- Fixed to one handle of pruning shears, this piece meets the thumb catch on the other handle, and so holds the tool part-open or locked shut.
- Datum: pivot axis; z = 0 is the handle's pad.
- A nut lies on top. Its 9.2 mm spigot reaches 1.7 mm down round the pivot.
- A screw with a 5 mm shoulder passes at 21.1 mm from the pivot, at −35°. It clamps a 1.52 mm toothed segment on top; the shoulder is 2.3 mm long.
- The catch turns about (−13.3, −16.7) and lies at z = 0.4 to 2.4. At the part-open setting its step, 1.2 mm in radius, is centred at (−8.8, −11.9). Its nose reaches about 12 mm from its screw.
- This piece turns 32.5° clockwise to shut.
- The catch presses with about 60 N part-open and 90 N locked, thousands of times a year.
- Damp, sap and grit. 50,000 a year.

The catch strikes this piece at every opening, and the aluminium handle under it would wear. The plate is therefore C45 steel, hardened to 42 HRC, tumbled and blackened. It has one thickness, so it is simply blanked.

It is 1.9 mm thick. That is more than the nut's 1.7 mm spigot, so the nut bears on the plate and not on its own spigot, and the catch overlaps the edge by 1.5 mm.

The 9.3 mm hole centres on the spigot. The 5.1 mm hole fits the screw's shoulder, which stops the plate from turning under the catch's push.

A tooth with a rounded end of 1.3 mm radius rests on the catch's step when open and on its nose when locked. Beside it the rim rises to 14.4 mm from the pivot, as high as the tooth. Without that rim, the nose could drop into the tooth's path while the handles move.

The model, in CadQuery:

```python
"""Lock plate."""

import cadquery as cq
from math import asin, atan2, cos, degrees, hypot, radians, sin


def polar(radius, angle):
    return radius * cos(radians(angle)), radius * sin(radians(angle))


PLATE_T = 1.9
SEGMENT_PAD = (18, -12.5, 6.4)
SPIGOT_D = 9.2
SEGMENT_R = 21.1
SEGMENT_ANGLE = -35
SEGMENT_AT = polar(SEGMENT_R, SEGMENT_ANGLE)
TOOTH = [(-9.3, -9.2, 1.3), (-8.5, -8.7, 1.7), (-5.6, -11.7, -2.2)]  # rests on the catch's step when open, on its nose when locked
RIM = (*polar(6.4, 208), 8)  # as high as the tooth, so that the catch's nose can't drop into the tooth's path
PLATE = [(0, 0, 13), RIM, *TOOTH, (*SEGMENT_PAD[:2], 5.4)]
PLATE_HOLE = SPIGOT_D + 0.1
SHOULDER_HOLE = 5.1


def belt(circles):
    """The outline of a taut belt round the circles."""
    runs = []
    for (x0, y0, r0), (x1, y1, r1) in zip(circles, circles[1:] + circles[:1]):
        dx, dy = x1 - x0, y1 - y0
        way = degrees(atan2(dy, dx) + asin((r0 - r1) / hypot(dx, dy)))
        out_x, out_y = polar(1, way - 90)
        runs.append(((x0 + out_x * r0, y0 + out_y * r0), (x1 + out_x * r1, y1 + out_y * r1)))
    outline = cq.Workplane("XY").moveTo(*runs[0][0])
    for (_, b), (c, _) in zip(runs, runs[1:] + runs[:1]):
        outline = outline.lineTo(*b).tangentArcPoint(c, relative=False)
    return outline.close()


result = (
    belt(PLATE)
    .extrude(PLATE_T)
    .faces(">Z")
    .workplane(origin=(0, 0, PLATE_T))
    .hole(PLATE_HOLE)
    .pushPoints([SEGMENT_AT])
    .hole(SHOULDER_HOLE)
)
```
